- Magnetic core of the rotor in a four-pole induction motor: 12 kW, 9.5 N m, up to 18,000 rpm at about 600 Hz.
- Datum: rotor axis and one end of the stator.
- Stator: 75 mm bore, 110 mm long, 24 slots.
- Steel sleeve inside: 52.05 mm, h5. It takes the torque by friction alone, at every speed.
- Cage: 22 round copper bars of 5 mm, evenly spaced at 33.4 mm radius, brazed to a ring at each end after they are slid in.
- Little flux may leak round the bars, or the power falls off at top speed.
- Required: 400 a year.

The stator's 24 slots ripple the field at the rotor's surface 7,200 times a second, which would heat solid steel, so the core is stamped from 0.35 mm M270-35A, interlocked into a 110 mm stack to match the stator. Bore and outside are ground afterwards, because the single sheets do not line up well enough for a shrink fit or a small air gap.

The outside is 74.4 mm, which leaves 0.3 mm of gap. The 52 mm bore grips the sleeve by 0.05 mm nominally and about 0.03 mm at the worst limits. I estimate that the bore grows by less than 0.02 mm at 18,000 rpm, so some grip remains.

The bar holes are 5.1 mm, for bars that slide in. A 1.5 mm slit opens each hole to the air gap; a closed bridge of steel there would carry leakage flux round the bar. Between holes the teeth are 4.4 mm wide, easy to stamp.

The model, in FreeCAD:

```python
"""Rotor stack."""

import FreeCAD as App
import Part
from FreeCAD import Vector
from math import cos, radians, sin


def polar(r, *angles):
    return [Vector(r * cos(radians(a)), r * sin(radians(a)), 0) for a in angles]


STACK = 110
STATOR_BORE = 75
AIR_GAP = 0.3
BARS = 22
ROTOR_BORE = 52
BAR_HOLE = 5.1
BAR_PLACES = polar(33.4, *[360 * k / BARS for k in range(BARS)])
BAR_SLIT = 1.5  # opens each rotor slot to the air gap, so that little flux leaks round its bar
stock = 0

Z = Vector(0, 0, 1)

stack = Part.makeCylinder(STATOR_BORE / 2 - AIR_GAP + stock, STACK)
cuts = [Part.makeCylinder(ROTOR_BORE / 2 - stock, STACK)]
for k, place in enumerate(BAR_PLACES):
    angle = 360 * k / BARS
    # turned so that the seam of the hole falls in the slit
    hole = Part.makeCylinder(BAR_HOLE / 2, STACK, place)
    hole.rotate(place, Z, angle)
    slit = Part.makeBox(BAR_HOLE, BAR_SLIT, STACK,
                        Vector(STATOR_BORE / 2 - BAR_HOLE / 2, -BAR_SLIT / 2, 0))
    slit.rotate(Vector(0, 0, 0), Z, angle)
    cuts += [hole, slit]

result = stack.cut(cuts)
Part.show(result)
```
